Two gears slide together on a shaft in the table's feed box to change between the slow and the fast range. This part is the small gear, and it also carries the large one. Zero is the small gear's free face, in the slow position.

The shaft is 11.95 mm, with a round-ended 4 mm key standing 1.5 mm proud from 4.5 to 44.5 mm. Rings on the shaft at 0 and 49 mm limit the pair, which shifts 18 mm, at standstill only. The small gear meshes from 0 to 8 mm with 47 teeth of module 1.5, on an axis 48 mm away. The large gear has a 20 mm bore from 8 to 31 mm with a 0.6 mm lead-in at 8 mm, is pressed on, and begins its teeth at 10 mm.

The shaft brings 12 N m in normal work and 39 N m at the moment the overload pin shears. The small gear's teeth see 400 N at most. Splash oil; 200 a year.

With 47 teeth opposite and 48 mm between the axes, this gear gets 17 teeth. The large gear's teeth begin only 2 mm further on, where a hob could not run out. So the large gear is a separate piece, and this one has a long hub to carry it.

It is C45, hobbed, with hardened teeth. The hub is 20.04 mm, which grips the 20 mm bore, and it lies below the 21.75 mm root, so the hob passes over it. The teeth are chamfered at both ends to slide into mesh. At 400 N their roots see about 400 / (8 × 1.5 × 0.3) = 110 MPa.

The total length is 31 mm, which is what the rings leave after the 18 mm shift. The 12 mm bore runs right through, so the pair is guided over 2.6 diameters. The broached keyway is 0.05 mm wider than the key. The key's round end leaves 24.5 mm of its flank to bear, so in normal work it presses on the keyway with 12 / 0.006 / (1.5 × 24.5) = 54 MPa.

CAD program (CadQuery, mm):

```python
"""Range cluster sleeve."""

from math import acos, cos, degrees, pi, radians, sin, sqrt, tan
import cadquery as cq

RUN = 0.05
TIGHT = 0.04
EASE = 0.6  # radius in the corners of hardened gears; the lead-in of the large gear's bore clears the one at the hub's foot
PRESSURE_ANGLE, BACKLASH = 20, 0.1  # backlash of a pair, in modules
KEYS = {11: (4, 4, 2.5), 12: (4, 4, 2.5), 17: (5, 5, 3), 20: (6, 6, 3.5), 24: (8, 7, 4), 25: (8, 7, 4), 28: (8, 7, 4), 35: (10, 8, 5), 40: (12, 6, 4)}  # DIN 6885 by shaft, the last of low form: width, height, depth
FEED_M = 1.5
FEED_FACE = 8
FEED_PAIRS = {"input": (32, 46), "range": (17, 47), "output": (25, 32)}  # teeth of each sliding cluster
FEED_CLUSTER = (12, 20, 25, 34, 25, 6)  # shaft, sleeve, groove's root, collar, groove's place, pin


def polar(r, angle):
    return r * cos(radians(angle)), r * sin(radians(angle))


def keyed_bore(body, d, length, play=0, r=0):
    width, height, depth = KEYS[d]
    reach = d / 2 + height - depth + max(0.3, r)
    bore = cq.Workplane("XY").circle(d / 2).extrude(length)
    keyway = (
        cq.Workplane("XY")
        .center(reach / 2, 0)
        .rect(reach, width + play)
        .extrude(length)
        .edges("|Z and >X")
        .fillet(r)
    )
    return body.cut(bore).cut(keyway)


def flank(m, teeth, thin=BACKLASH / 2):
    """Foot, middle and tip of an involute: radius, and half the tooth's angle there."""
    r = m * teeth / 2
    base = r * cos(radians(PRESSURE_ANGLE))
    involute = lambda radius: tan(acos(base / radius)) - acos(base / radius)
    foot, tip = max(base, r - m), r + m
    return [(s, degrees((pi / 2 - thin) / teeth + involute(r) - involute(s))) for s in (foot, (foot + tip) / 2, tip)]


def spur_gear(m, teeth, face):
    """The first tooth stands on +x. The teeth's ends are chamfered, so that they slide into mesh."""
    (foot, a0), (middle, a1), (tip, a2) = flank(m, teeth)
    root, pitch = m * (teeth / 2 - 1.25), 360 / teeth
    profile = cq.Workplane("XY").moveTo(*polar(foot, -a0))
    for k in range(teeth):
        turn = k * pitch
        profile = (
            profile.threePointArc(polar(middle, turn - a1), polar(tip, turn - a2))
            .threePointArc(polar(tip, turn), polar(tip, turn + a2))
            .threePointArc(polar(middle, turn + a1), polar(foot, turn + a0))
            .threePointArc(polar(root, turn + pitch / 2), polar(foot, turn + pitch - a0))
        )
    blank = (
        cq.Workplane("XY")
        .workplane(offset=-0.1)
        .circle(tip + 0.1)
        .extrude(face + 0.2)
        .edges("%CIRCLE")
        .chamfer(m / 2 + 0.2)
    )
    return profile.close().extrude(face).intersect(blank)


def hub(d, face, top, lead=0.5):
    """A chamfered hub, with a radius in the corner in which it leaves the gear's face."""
    r = d / 2
    bend = EASE * (1 - sqrt(0.5))
    return (
        cq.Workplane("XZ")
        .moveTo(0, face - 1)
        .lineTo(r + EASE, face - 1)
        .lineTo(r + EASE, face)
        .threePointArc((r + bend, face + bend), (r, face + EASE))
        .lineTo(r, top - lead)
        .lineTo(r - lead, top)
        .lineTo(0, top)
        .close()
        .revolve(360, (0, 0, 0), (0, 1, 0))
    )


def cluster_sleeve(m, teeth, face, sizes):
    """The gear that slides on the key; its long hub carries the second one."""
    shaft, sleeve, _, _, groove, pin = sizes
    gear = spur_gear(m, teeth, face).union(hub(sleeve + TIGHT, face, groove + pin / 2 + 3))
    return keyed_bore(gear, shaft, groove + pin + 3, play=RUN, r=EASE)


result = cluster_sleeve(FEED_M, FEED_PAIRS["range"][0], FEED_FACE, FEED_CLUSTER)
```
